A worm gearbox rides on the end of a conveyor axle and would spin with it, so something has to hold it. Design that piece; 12 a year.

Datum is the axle. The gearbox's face has a round spigot, 55 mm across and 2.5 mm high, and four M6 threads 11 mm deep on a 65 mm circle, at 0°, 90°, 180° and 270°. A fixed pin with a polyurethane bush, 25 mm outside and 16 mm long, stands parallel to the axle, 85 mm away at 10°. The bush's middle lies 4 mm in front of the gearbox's face.

Peak torque is 30 N m in either direction. The axle runs slightly out of true, so the gearbox must be able to move a little. Dry hall.

The reaction is 30 N m / 0.085 m = 353 N, and it acts in the plane of the gearbox's face. A flat plate is at its stiffest that way, so I laser-cut it from 8 mm 6061.

A 55.4 mm bore drops over the spigot. Round it is a ring of 72 mm with small lobes that carry metal round the screws; without them a 6.6 mm hole would come within 0.2 mm of the edge. Inside, only 1.5 mm is left between hole and bore, so the holes are drilled in a jig after cutting.

The arm is 41 mm wide. Just outside the ring, 353 N × 49 mm gives under 8 MPa. That width leaves 8.2 mm round the bush, which is pressed into a hole 0.4 mm smaller and takes up the axle's run-out.

At 8 mm thickness an M6 × 16 still has 8 mm of thread, and the plate's middle lies in the bush's middle.

The model, in build123d:

```python
"""Torque arm. About the axle, which is z; the gearbox's face lies on z = 8, and the arm reaches out to the fixed pin."""

import math
from build123d import *

GEAR_SPIGOT = 55
GEAR_PCD = 65
TORQUE_T, TORQUE_D, LOBE_D = 8, 72, 12  # the plate's thickness, the ring, and the eight lobes round it, of which every second one has a screw
TORQUE_L = 85
TORQUE_ANGLE = 10
TORQUE_EYE = 41
TORQUE_BUSH_D = 25
CLEAR = {3: 3.4, 4: 4.5, 5: 5.5, 6: 6.6, 8: 9, 10: 11}


def polar(r, degrees):
    return r * math.cos(math.radians(degrees)), r * math.sin(math.radians(degrees))


TORQUE_AT = polar(TORQUE_L, TORQUE_ANGLE)
GEAR_FACE_HOLES = [polar(GEAR_PCD / 2, a) for a in range(0, 360, 90)]

with BuildPart() as arm:
    with BuildSketch():
        Circle(TORQUE_D / 2)
        with PolarLocations(GEAR_PCD / 2 + 1, 8):
            Circle(LOBE_D / 2)
        with Locations(polar(TORQUE_L / 2, TORQUE_ANGLE)):
            SlotCenterToCenter(TORQUE_L, TORQUE_EYE, rotation=TORQUE_ANGLE)
        for holes, d in (([(0, 0)], GEAR_SPIGOT + 0.4), (GEAR_FACE_HOLES, CLEAR[6]), ([TORQUE_AT], TORQUE_BUSH_D - 0.4)):
            with Locations(*holes):
                Circle(d / 2, mode=Mode.SUBTRACT)
    extrude(amount=TORQUE_T)

result = arm.part
```
